On a folding boom, two of these carry the elbow's 50 mm pin above the end of the lower arm. From the elbow's axis, with y toward the arm's tip, the arm's side web is 6.35 mm thick, its underside is at z = -365 and its top is at -115 near the tip, rising to -85 at y = -250. Behind y = -250 a top plate closes the arm to a box; ahead of it, the arm is open on top. The plate has a round mouth 60 mm deep in its front end, and a window 90 mm wide from y = -582 to -722. The upper arm's hub turns between the cheeks, which lie on the webs' outer faces, 170 mm apart. A cylinder pin with a 69 mm head must pass in at y = 75, z = -217. A keeper plate needs two M10 threads 56 mm apart, 40 mm above the axis. Each cheek takes up to 90 kN from the pin in its own plane, and 2 kN sideways. Outdoor use; 24 a year.

On the web alone, 90 kN from a 50 mm pin would press with 283 MPa. A cheek of S355 plate 19.05 mm thick brings that to 94 MPa and holds the keeper's threads. Laser cutting gives the whole outline at 24 a year with no tooling. The pin's hole is bored after welding, in line with its partner.

The head stands 85 mm above the axis. Downward the cheek widens, then runs back as a tail to y = -420. That is 170 mm past the front end of the box's top plate, and 110 mm past the bottom of its round mouth, so the sideways load reaches a section that resists twisting. The tail covers nearly the web's full height and stays 10 to 12 mm inside its edges for the fillet weld. A 76 mm hole lets the cylinder pin's head through. The outer corners are rounded by 20 to 80 mm.

CAD program (build123d, mm):

```python
"""Elbow cheek."""

import math
from functools import cache
from build123d import *

LUG = 19.05
PIN_D = 50
KEEPER_CUT = 8
KEEPER_H = 36
KEEPER_SCREWS = 56
CHEEK_R = 85
ELBOW = (2030, 285)  # from the foot
LOWER_LOW = -80
UPPER_ANGLE = 28
TAIL, TAIL_ANGLE = 230, 47  # the upper arm's lever inside the lower arm
ACCESS_D = 76


def outline(corners):
    """A plate's outline through corners (u, v) or (u, v, radius)."""
    with BuildSketch() as shape:
        Polygon(*[c[:2] for c in corners], align=None)
        for u, v, radius in (c for c in corners if len(c) == 3):
            fillet(shape.vertices().sort_by_distance((u, v, 0))[0], radius)
    return shape.sketch


def grid(pattern):
    """The places of a rectangular screw pattern (step x, step y, count x, count y)."""
    step_x, step_y, count_x, count_y = pattern
    return [((i - (count_x - 1) / 2) * step_x, (j - (count_y - 1) / 2) * step_y) for i in range(count_x) for j in range(count_y)]


def pair(apart):
    return grid((apart, 0, 2, 1))


def beside(x, y, apart):
    return [(x + u, y) for u, _ in pair(apart)]


def keeper_places(y, z):
    return beside(y, z + PIN_D / 2 - KEEPER_CUT + KEEPER_H / 2 + 5, KEEPER_SCREWS)


FOLD_EYE = (ELBOW[0] + TAIL * math.sin(math.radians(TAIL_ANGLE - UPPER_ANGLE)), ELBOW[1] - TAIL * math.cos(math.radians(TAIL_ANGLE - UPPER_ANGLE)))


@cache
def make_elbow_cheek():
    """Its tail doubles the web to nearly its full height, and leads the elbow's side load into the closed box.
    The origin is on the axis of the boom's foot, 2030 behind the elbow's axis and 285 below it; x = 0 is in the middle of the plate."""
    (y, z), low = ELBOW, LOWER_LOW + 12
    with BuildPart() as cheek:
        with BuildSketch(Plane.YZ):
            add(outline([(y - 420, low, 20), (y + 80, low, 50), (y + 160, 40, 50), (y + 75, z + CHEEK_R, 80), (y - 60, z + CHEEK_R, 80), (y - 205, 196, 60), (y - 420, 166, 30)]))
            with Locations(ELBOW):
                Circle(PIN_D / 2, mode=Mode.SUBTRACT)
            with Locations(keeper_places(*ELBOW)):
                Circle(10 / 2, mode=Mode.SUBTRACT)
            with Locations(FOLD_EYE):
                Circle(ACCESS_D / 2, mode=Mode.SUBTRACT)
        extrude(amount=LUG / 2, both=True)
    return cheek.part


result = make_elbow_cheek()
```
